Some microphone stands end in a 3/8-16 UNC stud, and our mount's foot has a 5/8-27 UNS socket. We need the piece that joins them. Taking the foot's underside as datum, the socket is threaded for 10.5 mm, with a 1.4 mm lead-in, and has a flat floor 12 mm up, cored away except for a band 10.2 mm wide across the middle.

The piece should tighten against that floor, with at least 7 mm of thread engaged, and offer at least 10 mm of 3/8-16 thread to the stand. Users remove it by hand, or with a coin if it sticks, so leave finger room below the foot. It carries a mount and microphone of about 0.65 kg, with knocks of 3 g, and is screwed on and off steel studs for years. Indoor use; it is visible and should be black. 50,000 a year.

The wall between the two threads is thin, 2.4 mm from the 14.4 mm root to the 9.525 mm bore, and steel studs turn in it for years, so I want metal. I choose 6061 aluminium, turned from bar and black anodised. It is light, and one turning set-up makes both threads concentric.

The piece is 21.5 mm long. A plain 3 mm nose, 14.4 mm across, meets the socket's floor, so the piece tightens there and the 22 mm head stays 4 mm below the foot, free for fingers. The outer thread reaches 9 mm into the socket, which leaves about 7.6 mm engaged past the lead-in, the chamfered start included. A 2 mm relief beside the head lets the threading tool run out.

The 3/8-16 thread runs right through, well over the 10 mm asked. The 5.5 mm high head is knurled for the fingers, and a slot 19 x 2.5 mm, 1.5 mm deep, takes a coin.

The part in FreeCAD (millimetres):

```python
"""Adapter. Threaded inside and out; the head has a straight knurl and a coin slot. Threads and knurl are drawn plain.
z = 0 is the underside of the head, 9.5 mm below the foot's underside; z points up into the socket."""

import FreeCAD as App
import Part
from FreeCAD import Vector

SOCKET_DEPTH = 12
STAND_D = 15.875
SMALL_D = 9.525
HEAD_D, HEAD_H, HEAD_GAP, HEAD_CHAMFER = 22, 5.5, 4, 0.4
ROOT_D, RELIEF_W, NOSE_L, NOSE_CHAMFER, MOUTH_D = 14.4, 2, 3, 0.2, 10.5
COIN_L, COIN_W, COIN_DEPTH = 19, 2.5, 1.5
FORK_Z = HEAD_H + HEAD_GAP
ADAPTER_L = FORK_Z + SOCKET_DEPTH  # its nose is tightened against the socket's floor

bore, root, crest = SMALL_D / 2, ROOT_D / 2, STAND_D / 2
head, mouth = HEAD_D / 2, MOUTH_D / 2
profile = [
    (bore, mouth - bore), (mouth, 0),
    (head - HEAD_CHAMFER, 0), (head, HEAD_CHAMFER),
    (head, HEAD_H - HEAD_CHAMFER), (head - HEAD_CHAMFER, HEAD_H),
    (root, HEAD_H), (root, HEAD_H + RELIEF_W),
    (crest, HEAD_H + RELIEF_W), (crest, ADAPTER_L - NOSE_L - crest + root), (root, ADAPTER_L - NOSE_L),
    (root, ADAPTER_L - NOSE_CHAMFER), (root - NOSE_CHAMFER, ADAPTER_L),
    (bore + NOSE_CHAMFER, ADAPTER_L), (bore, ADAPTER_L - NOSE_CHAMFER),
]
points = [Vector(r, 0, z) for r, z in profile]
adapter = Part.Face(Part.makePolygon(points + points[:1])).revolve(Vector(0, 0, 0), Vector(0, 0, 1), 360)

x, y = (COIN_L - COIN_W) / 2, COIN_W / 2
coin_outline = Part.Wire([
    Part.LineSegment(Vector(-x, -y, 0), Vector(x, -y, 0)).toShape(),
    Part.Arc(Vector(x, -y, 0), Vector(COIN_L / 2, 0, 0), Vector(x, y, 0)).toShape(),
    Part.LineSegment(Vector(x, y, 0), Vector(-x, y, 0)).toShape(),
    Part.Arc(Vector(-x, y, 0), Vector(-COIN_L / 2, 0, 0), Vector(-x, -y, 0)).toShape(),
])
coin_slot = Part.Face(coin_outline).extrude(Vector(0, 0, COIN_DEPTH))

result = adapter.cut(coin_slot)
Part.show(result)
```
